A laboratory pipette has a small port in the side of its handle, through which a screwdriver adjusts the calibration. The port must be closed in daily use and opened perhaps once a year.

- Port: round, 3.6 mm, through a polypropylene wall 1.6 to 1.9 mm thick.
- Outside, the port opens into a flat field 6 mm wide, whose floor lies 0.5 mm inside the grip's widest line. Nothing may stand beyond that line.
- Behind the wall there is a clear round hole of 5.1 mm. A turning sleeve lies 4.5 mm in from the field's floor and must not be touched.
- It goes in by thumb and comes out with a fingernail or blade.
- It keeps out wiped-on 70% ethanol and bears steam at 121 °C.
- 50,000 a year.

The plug must squeeze through a hole smaller than its own end, seal it, and survive steam. Silicone rubber does all three, and it is soft enough to strip its barb out of a simple mould.

The shank is 3.9 mm, so it presses 0.15 mm all round in the 3.6 mm port; that press is the seal. A silicone moulding of this size varies by about 0.1 mm either way and the port by 0.05 mm, so a shank drawn at 3.7 mm could come out at 3.6 mm, meet a 3.65 mm port and leak. At 3.9 mm it still presses 0.075 mm all round in the worst pair. The shank is 2.2 mm long, which leaves the barb a little free behind the thickest part of the wall. The barb is 4.4 mm across, catches 0.4 mm behind the edge, and clears the 5.1 mm hole. Its nose tapers to 3.1 mm to find the port.

The flange is 5.3 mm wide and 0.5 mm high. It fits the field and ends level with the grip's widest line. Its bevel faces outward and gives a nail no hold, but a thin blade slid along the field's floor gets under the soft rim and lifts it. The whole plug reaches 3.3 mm inward, 1.2 mm short of the sleeve.

The part in CadQuery (millimetres):

```python
"""Port plug."""

import cadquery as cq

PORT_D = 3.6

r = PORT_D / 2 + 0.05  # flange, barb and nose are measured from this
shank_r = PORT_D / 2 + 0.15  # the smallest shank still presses in the widest port

# seals the calibration port
plug = (
    cq.Workplane("XZ")
    .polyline([
        (0, 0.5),
        (r + 0.5, 0.5),
        (r + 0.8, 0.25),
        (r + 0.8, 0),
        (shank_r, 0),
        (shank_r, -2.2),
        (r + 0.35, -2.2),
        (r + 0.35, -2.5),
        (r - 0.3, -3.3),
        (0, -3.3),
    ])
    .close()
    .revolve(360, (0, 0, 0), (0, 1, 0))
)

result = plug
```
